The far pillow block of a tilting welding table needs a true seat on the frame. The seat falls forward at 45° and lies 88.9 mm from the tilt axis. Measure s down the slope from the point nearest the axis.

- Pillow block UCP216: foot 292 x 78 mm, 35 mm thick, its sole hollow between s = ±52; M20 x 70 bolts at s = ±116, with 7.5 mm of washers under their heads. It is shifted along the slope to set gear backlash.
- Below the foot, a 25 mm thick stop with jack screws needs room on the pad.
- At full tilt the table's underside stands at s = 255.
- The pad rests on the edge of a 20 mm plate.
- A limit-switch carrier, 30 x 30 x 4 mm angle, 84 mm long, is fixed from below by M6 screws at s = ±32, 19 mm from the pad's inner face. Its upright leg must lie flush with that face; screw tips stand 3 mm behind the leg.

The bearing presses vertically with up to 15 kN. We build 150 machines a year.

Welding would pull a finished seat out of true. I saw this pad from S235, weld it to the frame, then mill its face in one setting with the opposite pad, so both bearings line up.

It measures 363 x 90 x 30 mm. The width leaves 6 mm beside the bearing's foot. The thickness lets the M20 bolts engage 27.5 mm of thread, about 1.4 diameters, with no nuts to reach underneath.

Uphill the pad ends 14 mm past the foot. Downhill it runs on 57 mm, for the stop and the jack screws' travel, and still ends 52 mm short of the tilted table.

A recess 100 mm long and 9 mm deep takes the switch carrier's leg. Leg and screw tips need 7 mm, so 2 mm remains. The recess reaches 3 mm under the bearing's foot, but the sole is hollow there, so next to no seat is lost. The recess ends 56 mm from the M20 threads. Two M6 threads, 12 mm deep in the underside, let the carrier come off downward without disturbing the bearing.

The model, in OpenSCAD:

```openscad
// Far bearing pad. Recessed and tapped for the limit switches' carrier

$fn = 96;
eps = 0.01;

PAD_FROM = -160;  // along the slope, from the foot of the axis
PAD_TO = 203;
PAD_W = 90;
PAD_T = 30;
UCP216_PITCH = 232;
CARRIER_SCREWS = [[-32, 19], [32, 19]];
RECESS_L = 100;  // its room in the far pad's side
RECESS_W = 9;
M6_PITCH = 1;

// Holes down from z = 0.
module drill(places, d, depth) {
    for (p = places)
        translate([p[0], p[1], -depth])
            cylinder(d = d, h = depth + eps);
}

// Blind threads, drilled three pitches deeper.
module tap(places, d, pitch, depth) {
    drill(places, d, depth);
    drill(places, d - pitch, depth + 3 * pitch);
}

// What both seats of a UCP216 have.
module bearing_pad() {
    difference() {
        translate([PAD_FROM, -PAD_W / 2, -PAD_T])
            cube([PAD_TO - PAD_FROM, PAD_W, PAD_T]);
        drill([for (s = [-1, 1]) [s * UCP216_PITCH / 2, 0]], 20, PAD_T + eps);
    }
}

difference() {
    bearing_pad();
    translate([-RECESS_L / 2, -PAD_W / 2 - eps, -PAD_T - eps])
        cube([RECESS_L, RECESS_W + eps, PAD_T + 2 * eps]);
    // carrier's screws, from the underside
    translate([0, -PAD_W / 2, -PAD_T])
        mirror([0, 0, 1])
            tap(CARRIER_SCREWS, 6, M6_PITCH, 12);
}
```
